Front half of the shell round a robot's forearm, seen and touched by visitors. Left and right arms should share it: 400 a year.

Datum: the elbow point on the axis of an 18 mm round tube that runs down the forearm. The parting plane holds that axis.

- Back half: same outline; its rim has a rebate 2.2 deep that starts 1.2 below the outside
- Screws: 4.2 tapping, from behind through the tube, at 55 and 160; tips end 20 in front of the axis
- Upper arm's shell: 66 wide and 35 deep at the elbow, which bends 34°; the seam halves the bend, with a 0.4 gap
- Hand: begins at 216, about 44 wide and 27 deep in front
- Load: a 50 N grip; the tube carries the arm
- Painted appearance, no visible screws in front

A visible shell with hidden screw bosses and a locating edge suits injection moulding, and a section that is symmetrical side to side lets one mould serve both arms. ABS takes paint and holds self-tapping threads.

Walls are 2.5 mm, with 2° of draft from the parting plane. The outside swells slightly to 68 wide and 36 deep, then tapers to 46 wide and 28 deep at the wrist. That is just over the hand at the sides and in front, where at 26 deep the hand would stand about 1 mm proud. At the elbow it is cut at 17°, 0.2 short of the seam.

Two bosses, 8 mm across at the tube, end in saddles that seat it. Their pilot holes taper from 3.5 to 3.1 and stop 3 mm below the outside, so the face stays closed. The screws reach about 11 mm into them, point included. Where the bosses meet the 2.5 mm wall they are about 2.7 mm thick round the hole, against the usual 1.5, and on a plain wall would leave sink marks in the painted face. A ring groove 0.8 mm deep and 2 mm wide therefore thins the wall to 1.7 mm round each boss's foot, and any mark that remains is filled and sanded before painting. A lip 1.1 thick and 2 high runs along the rim and enters the back half's rebate with 0.1 mm play.

The part in FreeCAD (millimetres):

```python
"""Forearm front."""

import math

import FreeCAD as App
import Part
from FreeCAD import Vector

SEAM = 0.4
ELBOW_BEND = 34
FORE_L = 216
SHELL_WALL, SHELL_DRAFT = 2.5, 2  # moulded ABS
LIP, LIP_H = (1.3, 2.4), 2  # lap joint of the moulded halves: from and to below the outside
FOREARM = [(-35, -33, 33, 35), (15, -33, 33, 35), (70, -34, 34, 36), (120, -33, 33, 34), (178, -29, 29, 30), (216, -23, 23, 28), (240, -19, 19, 23)]  # at the wrist, 216, just over the hand
ARM_FULL = 2.3
SPINE_D = 18
FORE_SCREWS = (55, 160)
GROOVE = (12.4, 0.8)  # round each boss's foot, against sink marks: across and deep


def taper_pin(at, d, length, draft=0.5, way=Vector(0, 0, 1)):
    """A moulded boss or hole that widens from d as it runs along its way."""
    return Part.makeCone(d / 2, d / 2 + length * math.tan(math.radians(draft)), length, at, way)


def flow(rows, x):
    """The sizes at x, on smooth curves that pass through the rows and never overshoot them."""
    rates = [[(v - u) / (b[0] - a[0]) for u, v in zip(a[1:], b[1:])] for a, b in zip(rows, rows[1:])]
    slopes = [rates[0], *([2 * p * q / (p + q) if p * q > 0 else 0 for p, q in zip(a, b)] for a, b in zip(rates, rates[1:])), rates[-1]]
    k = min(max(sum(r[0] <= x for r in rows) - 1, 0), len(rows) - 2)
    h = rows[k + 1][0] - rows[k][0]
    t = (x - rows[k][0]) / h
    return [(1 + 2 * t) * (1 - t) ** 2 * a + t * (1 - t) ** 2 * h * p + t * t * (3 - 2 * t) * b + t * t * (t - 1) * h * q
            for a, b, p, q in zip(rows[k][1:], rows[k + 1][1:], slopes[k], slopes[k + 1])]


def oval(angle, full):
    """A point of the unit oval: 2 is a circle, 4 nearly square."""
    c, s = math.cos(math.radians(angle)), math.sin(math.radians(angle))
    r = (abs(c) ** full + abs(s) ** full) ** (-1 / full)
    return r * c, r * s


def arch(x, y0, y1, depth, angle, full=2, draft=0):
    """A point of the section at x, which rises from y1 (angle 0) to its depth over the crown and falls to y0 (180)."""
    c, s = oval(angle, full)
    half = (y1 - y0) / 2
    return Vector(x, (y0 + y1) / 2 + (half - depth * s * math.tan(math.radians(draft))) * c, depth * s)


def inward(surface, s, angle):
    along = surface(s + 1e-3, angle) - surface(s - 1e-3, angle)
    across = surface(s, angle + 0.1) - surface(s, angle - 0.1)
    normal = along.cross(across)
    normal.normalize()
    return normal


def hull(surface, wall=0, span=(0, 1), rows=20):
    """The solid above z = 0 under a surface(s, angle), or under the one that lies a wall further in."""
    sections = []
    for i in range(rows + 1):
        s = span[0] + (span[1] - span[0]) * i / rows
        points = [surface(s, a) + inward(surface, s, a) * wall for a in (k * 7.5 - 7.5 for k in range(27))]
        if i in (0, rows):
            x = sum(p.x for p in points) / len(points)
            points = [Vector(x, p.y, p.z) for p in points]
        curve = Part.BSplineCurve()
        curve.interpolate(Points=points, Parameters=[float(k) for k in range(27)])
        sections.append(Part.Wire([curve.toShape(), Part.LineSegment(points[-1], points[0]).toShape()]))
    loft = Part.makeLoft(sections, True, False, False, 8)
    return loft.common(Part.makeBox(300, 100, 50, Vector(-40, -50, 0)))


def forearm_surface(s, angle):
    x = -16 + (FORE_L + 20) * s
    return arch(x, *flow(FOREARM, x), angle, ARM_FULL, SHELL_DRAFT)


def beyond(origin, normal):
    """All that lies just past a plane."""
    box = Part.makeBox(130, 130, 50, Vector(-65, -65, 0))
    box.Placement = App.Placement(origin, App.Rotation(Vector(0, 0, 1), normal))
    return box


def rim_of(solid):
    """Its face on the parting plane."""
    return next(f for f in solid.Faces if abs(f.CenterOfMass.z) < 0.01)


def lap_lip(body):
    """A front half's lip, along its rim; body gives the solid that lies so far below its outside."""
    down = Vector(0, 0, -LIP_H)
    length = Part.makeBox(FORE_L - SEAM / 2, 100, LIP_H, Vector(SEAM / 2, -50, -LIP_H))
    return rim_of(body(LIP[0])).extrude(down).common(length).cut(rim_of(body(LIP[1])).extrude(down))


def spine_boss(x, depth):
    """Bosses with saddles hold the spine between the halves; the screws go in from behind"""
    boss = taper_pin(Vector(x, 0, SPINE_D / 2 - 2), 8, 40)
    spine = Part.makeCylinder(SPINE_D / 2, 20, Vector(x - 10, 0, 0), Vector(1, 0, 0))
    pilot = Part.makeCone(1.75, 1.55, depth - SHELL_WALL - 5.5, Vector(x, 0, 5))
    return boss.cut(spine).cut(pilot)


def foot_groove(x, depth, body):
    """Room that thins the wall round each boss's foot; the bosses then fill its middle."""
    pin = taper_pin(Vector(x, 0, depth), GROOVE[0], 10, SHELL_DRAFT, Vector(0, 0, -1))
    return pin.common(body)


def forearm_outside():
    # The elbow's seam halves its bend.
    half_bend = math.radians(ELBOW_BEND / 2)
    mitre = Vector(-math.cos(half_bend), 0, math.sin(half_bend))
    outside = hull(forearm_surface)
    outside = outside.cut(beyond(Vector(FORE_L, 0, 0), Vector(1, 0, math.tan(math.radians(SHELL_DRAFT)))))
    return outside.cut(beyond(Vector(SEAM / 2, 0, 0), mitre))


def forearm_body(wall):
    return hull(forearm_surface, wall, (-0.01, 1.01))


def forearm_inside():
    inside = forearm_body(SHELL_WALL)
    groove_body = forearm_body(SHELL_WALL - GROOVE[1])
    for x in FORE_SCREWS:
        depth = flow(FOREARM, x)[2]
        inside = inside.fuse(foot_groove(x, depth, groove_body))
        inside = inside.cut(spine_boss(x, depth))
    return inside


def make_forearm():
    shell = forearm_outside().cut(forearm_inside())
    return shell.fuse(lap_lip(forearm_body)).removeSplitter()


result = make_forearm()
Part.show(result)
```
